The rear edges of a stacker's sheet steel front cover must be held to the body's side panels, at two heights on each side. Design the piece that reaches from the cover to the panel.

- Datum: the cover's rear edge, with the cover's inner face as zero sideways.
- The panel begins 2 mm behind the edge. Its inner face lies 0.5 mm further in than the cover's.
- An M5 screw comes through the panel from outside, 22 mm behind the edge, and reaches 10 mm past the panel's inner face.
- A bulkhead closes the space 48 mm behind the edge.
- At the lower pair, the chassis skirt's top is 8 mm below the screw's axis.

The cover is pushed on straight from the front, by one person who can't see the ears. They only hold the edges against rattling and a knock. Quantity: 600 a year.

Pushing the cover on blind decides the shape. The ear's last 8 mm tapers in by 3 mm, so it finds its way behind the panel and then slides along it.

It is laser-cut from 10 mm S235, and the cut outline carries every function but the thread. The front 28 mm lies flat on the cover's inside and is welded there. Then the edge steps in by 0.5 mm to meet the panel's inner face, so the screw draws the two together without bending the cover.

The M5 thread is cut into the plate's edge, through its full 13 mm, and the screw uses 10 mm of it. With 10 mm of plate, 2.5 mm stays on each side of the thread, and the lower ear clears the skirt by 3 mm. The ear ends 38 mm behind the cover's edge, 10 mm short of the bulkhead. It is the same on both faces, so one piece fits left and right.

The part in CadQuery (millimetres):

```python
"""Cover ear. Steps in from the cover to the side panel, which its tapered end slides along.

Drawn in place on the right: x from the stacker's middle, y back from the cover's front, z from the screw's axis.
The cover's rear edge is at y = 318 and its inner face at x = 419.5.
"""

import cadquery as cq

BODY_HALF, WALL = 425, 6
INNER_HALF = BODY_HALF - WALL
PANEL_FRONT = 320
COVER_GAP = 0.5
EAR_SCREW_Y = 340
COVER_EAR = (13, 70, 10)  # holds the cover's rear edges to the side panels


(width, length, thickness), step = COVER_EAR, PANEL_FRONT - 4
front, rear = step - 30, step - 30 + length

ear = (
    cq.Workplane("XY")
    .polyline([
        (INNER_HALF - width, front),
        (INNER_HALF + COVER_GAP, front),
        (INNER_HALF + COVER_GAP, step - 2),
        (INNER_HALF, step),
        (INNER_HALF, rear - 8),
        (INNER_HALF - 3, rear),
        (INNER_HALF - width, rear),
    ])
    .close()
    .extrude(thickness / 2, both=True)
)
bore = cq.Workplane("YZ", origin=(INNER_HALF, EAR_SCREW_Y, 0)).circle(5 / 2).extrude(-width)

result = ear.cut(bore)
```
